- Holds a wire spool beside a robot's turret, and the end of the wire's conduit. Datum: turret axis and base underside; x forward, y left, z up.
- Turret pad: face at y = 164, four M8 threads, 66 × 40 mm, centred at x = −6, z = 216.
- Spool spindle: axis along y at x = −108, z = 380; its foot seats at y = 239 and takes an M12 screw from behind.
- A thin plastic spool cover lies on that same face, held by three M5 screws at (x, z) from the spindle (0, −44), (0, −110), (−109, 51). It can't carry load. Where the wire leaves, its rim is about 153 mm from the spindle, measured along the gland's axis.
- Conduit gland M20 × 1.5 at x = −249, y = 289, z = 504, pointing up and 20° back.
- Load: 16.5 kg centred at y = 300, at up to 3 g; conduit pull 80 N.
- Yearly need: 400.

The spool hangs 136 mm outboard of the pad and twists whatever joins them. I cut one piece of 8 mm S355 and bend it. A foot lies along the turret, a web steps outward so that the seat is 75 mm off the pad, and an arm runs back and up behind the spool. The foot is 66 mm high. At 3 g the twist is 16.5 × 9.81 × 3 × 0.136 = 66 N m, and the shear is 3 × 66,000 / (66 × 8²) = 47 MPa.

The cover can't hold the conduit, so a 44 mm wide outrigger runs on behind it. A third, slanted bend takes it round the rim, about 3.5 mm clear at the gland, which screws into the steel.

The bends have a 15 mm inner radius. Two M8 holes lie 2.5 mm from a bend and would be pulled oval, so they are drilled after bending. Laser and brake need no tooling.

The part in FreeCAD (millimetres):

```python
"""Spool bracket. Here x runs back, y up and z to the left, from the point (42, 164, 0) of the brief's datum."""

import math
import FreeCAD as App
import Part
from FreeCAD import Vector

CLEAR = {3: 3.4, 4: 4.5, 5: 5.5, 6: 6.6, 8: 9, 10: 11, 12: 13.5, 16: 18}
X, Y, Z = Vector(1, 0, 0), Vector(0, 1, 0), Vector(0, 0, 1)


def grid(width, height, u=0, v=0):
    return [(u + i * width / 2, v + j * height / 2) for i, j in ((1, 1), (-1, 1), (-1, -1), (1, -1))]


def rounded(*corners):
    """The outline of a polygon with the corners (u, v, radius)."""
    points, arcs, edges = [Vector(u, v, 0) for u, v, _ in corners], [], []
    for k, (_, _, r) in enumerate(corners):
        corner = points[k]
        back = (points[k - 1] - corner).normalize()
        on = (points[(k + 1) % len(points)] - corner).normalize()
        half = back.getAngle(on) / 2
        reach = r / math.tan(half)
        middle = corner + (back + on).normalize() * (r / math.sin(half) - r)
        arcs.append((corner + back * reach, middle, corner + on * reach))
    for (first, middle, last), following in zip(arcs, arcs[1:] + arcs[:1]):
        edges += [Part.Arc(first, middle, last).toShape(), Part.LineSegment(last, following[0]).toShape()]
    return Part.Wire(edges)


SPOOL_PAD_Y = 164
SPOOL_AT = Vector(-108, 250, 380)  # the spool's inner flange
SPINDLE_FOOT = 11
HOOD_R = 150
HOOD_H = 100
HOOD_TURN = 70
OUTLET_V = 90
HOOD_SCREWS = [(0, 44), (0, 110), (-109, -51)]

K_FACTOR = 0.42


def allowance(t, r):
    return math.pi / 2 * (r + K_FACTOR * t)


def folded(sheet, t, r, bends):
    """The sheet bent on the brake, the furthest bend first. Each bend: (u where it starts, up or down, v, slant)."""
    length = allowance(t, r)
    for u, way, v, slant in reversed(bends):
        # the bend's line runs along y
        start = App.Placement(Vector(u, v, 0), App.Rotation(Z, slant))
        sheet = sheet.transformed(start.inverse().toMatrix())
        near = sheet.common(Part.makeBox(1000, 2000, 2000, Vector(-1000, -1000, -1000)))
        far = sheet.common(Part.makeBox(1000, 2000, 2000, Vector(length, -1000, -1000)))
        hinge, axis = Vector(0, 0, t + r if way > 0 else -r), Y * -way
        end = [f for f in near.Faces if f.CenterOfMass.x > -0.001][0]
        knee = end.revolve(hinge, axis, 90)
        far = far.translated(X * -length).rotated(hinge, axis, 90)
        sheet = near.fuse([knee, far]).removeSplitter().transformed(start.toMatrix())
    return sheet


BRACKET_AT, BRACKET_T, BRACKET_R, BRACKET_FOOT = Vector(42, SPOOL_PAD_Y, 0), 8, 15, 88
BRACKET_WEB = BRACKET_FOOT + allowance(BRACKET_T, BRACKET_R)
BRACKET_KNEE = BRACKET_WEB + SPOOL_AT.y - SPINDLE_FOOT - SPOOL_PAD_Y - 2 * (BRACKET_R + BRACKET_T)
BRACKET_ARM = BRACKET_KNEE + allowance(BRACKET_T, BRACKET_R)
BRACKET_EYE = BRACKET_ARM + BRACKET_AT.x - BRACKET_FOOT - 2 * BRACKET_R - BRACKET_T - SPOOL_AT.x
GLAND_ON = Vector(HOOD_R + 7 + BRACKET_T, -OUTLET_V, HOOD_H / 2)  # from the spindle's foot, turned with the hood
OUTRIGGER_BEND, OUTRIGGER_END, OUTRIGGER_W = GLAND_ON.x - BRACKET_T - BRACKET_R, 228, 44


def on_outrigger(s, side):
    """A spot of the outrigger in the flat blank."""
    eye = App.Placement(Vector(BRACKET_EYE, SPOOL_AT.z, 0), App.Rotation(Z, HOOD_TURN))
    spot = eye.multVec(Vector(s, side * OUTRIGGER_W / 2 - OUTLET_V, 0))
    return spot.x, spot.y


OUTRIGGER = [(*on_outrigger(s, side), r) for s, side, r in ((90, -1, 30), (OUTRIGGER_END, -1, 12), (OUTRIGGER_END, 1, 12), (110, 1, 30))]
SPOOL_BRACKET = rounded((0, 184, 8), (BRACKET_WEB + 7, 184, 10), (BRACKET_KNEE - 7, 215, 10), (BRACKET_EYE + 10, 215, 20), (BRACKET_EYE + 32, 330, 20),
                        *OUTRIGGER, (BRACKET_EYE + 15, 412, 20), (BRACKET_ARM + 4, 412, 14), (BRACKET_ARM + 4, 335, 3.5), (BRACKET_KNEE - 9, 335, 10),
                        (BRACKET_WEB + 9, 250, 10), (0, 250, 8))
bend_u, bend_v = on_outrigger(OUTRIGGER_BEND, 0)
bends = [(BRACKET_FOOT, 1, 0, 0), (BRACKET_KNEE, -1, 0, 0), (bend_u, 1, bend_v, HOOD_TURN)]

bracket = folded(Part.Face(SPOOL_BRACKET).extrude(Z * BRACKET_T), BRACKET_T, BRACKET_R, bends)

# the spindle's foot on the folded bracket
foot = Vector(BRACKET_AT.x - SPOOL_AT.x, SPOOL_AT.z, SPOOL_AT.y - SPINDLE_FOOT - SPOOL_PAD_Y)
HOOD_AT = App.Placement(foot, App.Rotation(Z, HOOD_TURN))
through = BRACKET_T + 2

# screw holes to the turret's spool pad
holes = [Part.makeCylinder(CLEAR[8] / 2, through, Vector(u, v, -1)) for u, v in grid(66, 40, BRACKET_AT.x + 6, 216)]
# spindle hole
holes.append(Part.makeCylinder(CLEAR[12] / 2, through, foot - Z * (BRACKET_T + 1)))
# cover holes
holes += [Part.makeCylinder(CLEAR[5] / 2, through, foot - Vector(u, v, BRACKET_T + 1)) for u, v in HOOD_SCREWS]
# gland hole
holes.append(Part.makeCylinder(20 / 2, through, HOOD_AT.multVec(GLAND_ON + X), HOOD_AT.Rotation.multVec(-X)))

result = bracket.cut(holes)
Part.show(result)
```
